- Insulates one side of a motor coil from its iron tooth, and from the coil of the next phase. The drive supplies 400 V.
- Datum: motor axis and tooth centreline. The tooth is 3.2 mm wide and 75 mm long. Its slot runs from 13.4 mm (shoe) to 21.2 mm (flat yoke) from the axis.
- The shoe's tip lies 2.7 mm from the centreline. The slot's middle plane lies at 15° to it, and the next coil's insulation fills the far side.
- Half the slot measures 23.7 mm², of which the coil takes 18.5 mm².
- The coil is wound on the tooth with the insulation already in place.
- A moulded plate, 1.2 mm thick and as wide as the tooth, covers each end of the iron.
- The rotor bore has a 12.5 mm radius and must stay free.
- Hot windings, later potted in epoxy.
- 240,000 a year.

One strip can do both jobs if it wraps the coil: along shoe, tooth flank and yoke, then back over the coil as a flap. The flap stands open during winding and closes afterwards. Two phases then have two papers between them, 0.4 mm in all.

I chose aramid paper because it stands the heat of the winding and takes a fold. It is cut on a steel-rule die and folded hot, with three folds of 0.2 mm inner radius.

- **Thickness 0.2 mm:** the strip is about 21 mm wide when flat, so it fills 21 × 0.2 = 4.2 mm² of the 5.2 mm² that the coil leaves. Paper of 0.3 mm would need 6.3 mm².
- **Length 76.6 mm:** it stands 0.8 mm past the iron at both ends and covers the seam to the end plates.
- **Shoe edge:** the paper runs about 0.7 mm past the shoe's tip.
- **Flap end:** it stops at 13.3 mm radius, 0.8 mm clear of the rotor bore.

CAD program (build123d, mm):

```python
"""Slot liner."""

from functools import cache
from math import radians, tan
from build123d import *

SLOTS = 12
STACK = 75
TOOTH = 3.2
SHOE_X = 13.4
YOKE_X = 21.2
LINER_T, LINER_OVER, FLAP_END = 0.2, 0.8, 12.9
COIL_GAP = 0.27
PITCH = 360 / SLOTS
SLOT_SLOPE, LINER_MID = tan(radians(PITCH / 2)), LINER_T / 2
LINER_PATH = [(SHOE_X + LINER_MID, SHOE_X * SLOT_SLOPE - COIL_GAP), (SHOE_X + LINER_MID, TOOTH / 2 + LINER_MID), (YOKE_X - LINER_MID, TOOTH / 2 + LINER_MID),
              *[(x, x * SLOT_SLOPE - LINER_MID - 0.02) for x in (YOKE_X - LINER_MID, FLAP_END)]]


def strip(path, thickness, radius):
    """The section of a bent strip, from its centre line and its inner radius."""
    with BuildSketch() as section:
        with BuildLine():
            FilletPolyline(*path, radius=radius + thickness / 2)
        trace(line_width=thickness)
    return section.sketch


@cache
def make_slot_liner():
    """It lines shoe, flank and yoke; its flap is held open for winding, then closes over the coil and parts it from the next phase."""
    with BuildPart() as part:
        with BuildSketch(Plane.XY.offset(-LINER_OVER)):
            add(strip(LINER_PATH, LINER_T, LINER_T))
        extrude(amount=STACK + 2 * LINER_OVER, dir=(0, 0, 1))
    return part.part


result = make_slot_liner()
```
